One side of a driverless cargo carrier needs a fixed panel that closes its belly between two fork pockets and holds the battery isolator and a pendant's socket. Seen from outside, with the datum midway between the pockets and 70 mm under a frame tube's flat underside, the pockets' walls stand at ±670 mm, the truck's floor plate meets the panel's back from 54 to 46 mm below, and the ground lies 116 mm below, of which 40 mm must stay free. The isolator has a 59.5 mm spigot, 20 mm left and 6 mm up, with four M5 threads on a 68 mm square round it; the socket has a 28 mm threaded neck, 140 mm left and 1 mm down. Inside, 45 mm from the panel's back, a roller chain, 106 mm across its two strands, runs round a sprocket 341 mm left and 78 mm up and climbs from there to the right at 55 degrees; fingers must stay off it. Hands turn and plug these daily, boots knock the panel, and water drips. The maker needs 25 a year.

The panel has to stay stiff while somebody turns a large isolator, and it never has to come off, so I make it of 6 mm S235 plate and weld it to the floor plate's edge and the tube above. It measures 1,340 x 140 mm: it fills the space between the pockets and ends 46 mm above the ground.

A laser cuts the outline and every opening in one go, so the openings need no drilling jig. The isolator's spigot gets a 60 mm hole, with four 5.5 mm holes on the 68 mm square; 15 mm of plate remain between them and the large hole. The socket's neck gets 28.5 mm. There is also a 12 mm hole 505 mm left of the middle and a slot of 50 x 12 mm 165 mm left, both 42 mm up. A finger can enter a 12 mm slot, and ISO 13857 then asks for 100 mm to the danger: the chain passes 90 mm beside the slot's end and 51 mm behind the panel's face, so 103 mm away. The round hole needs 80 mm and lies farther off. The plate is painted with the frame.

The part in CadQuery (millimetres):

```python
"""Switch skirt."""

import cadquery as cq

GROUND = 46  # room under the skirt
CLEARANCE = {3: 3.4, 4: 4.5, 5: 5.5, 6: 6.6, 8: 9, 10: 11, 12: 13.5, 16: 17.5}  # screw holes
POCKET_X = 800
POCKET_W = 260
POCKET_H = 140
FLOOR_L = 2 * POCKET_X - POCKET_W
SKIRT_T = 6
SKIRT_SLOT, SKIRT_HOLE, SKIRT_SLOT_Z = (-165, 50, 12), (-505, 12), 158  # x, length, width; x, diameter: too narrow for a finger to reach the chain
ISOLATOR_X = 20
ISOLATOR_Z = 122
ISOLATOR_HOLE = 60
ISOLATOR_BOLTS = 68
SERVICE_X = 140
SERVICE_Z = 115
SERVICE_THREAD = 28
PANEL_PLAY = 0.5


def make_middle_skirt():
    z = SKIRT_SLOT_Z - GROUND - POCKET_H / 2
    return (
        cq.Workplane("XY")
        .box(FLOOR_L, POCKET_H, SKIRT_T, centered=(True, True, False))
        .faces(">Z").workplane(origin=(SKIRT_HOLE[0], z, 0))
        .hole(SKIRT_HOLE[1])
        .faces(">Z").workplane(origin=(SKIRT_SLOT[0], z, 0))
        .slot2D(*SKIRT_SLOT[1:])
        .cutThruAll()
    )


def make_switch_skirt():
    """Seen from outside, x points right and y up from the datum between the pockets; the panel's back lies on z = 0. ISOLATOR_X and SERVICE_X count to the left, and the heights (_Z) from the ground."""
    isolator, service = ((-x, z - GROUND - POCKET_H / 2, SKIRT_T) for x, z in ((ISOLATOR_X, ISOLATOR_Z), (SERVICE_X, SERVICE_Z)))
    return (
        make_middle_skirt()
        .faces(">Z").workplane(origin=isolator)
        .hole(ISOLATOR_HOLE)
        .faces(">Z").workplane(origin=isolator)
        .rect(ISOLATOR_BOLTS, ISOLATOR_BOLTS, forConstruction=True)
        .vertices()
        .hole(CLEARANCE[5])
        .faces(">Z").workplane(origin=service)
        .hole(SERVICE_THREAD + PANEL_PLAY)
    )


result = make_switch_skirt()
```
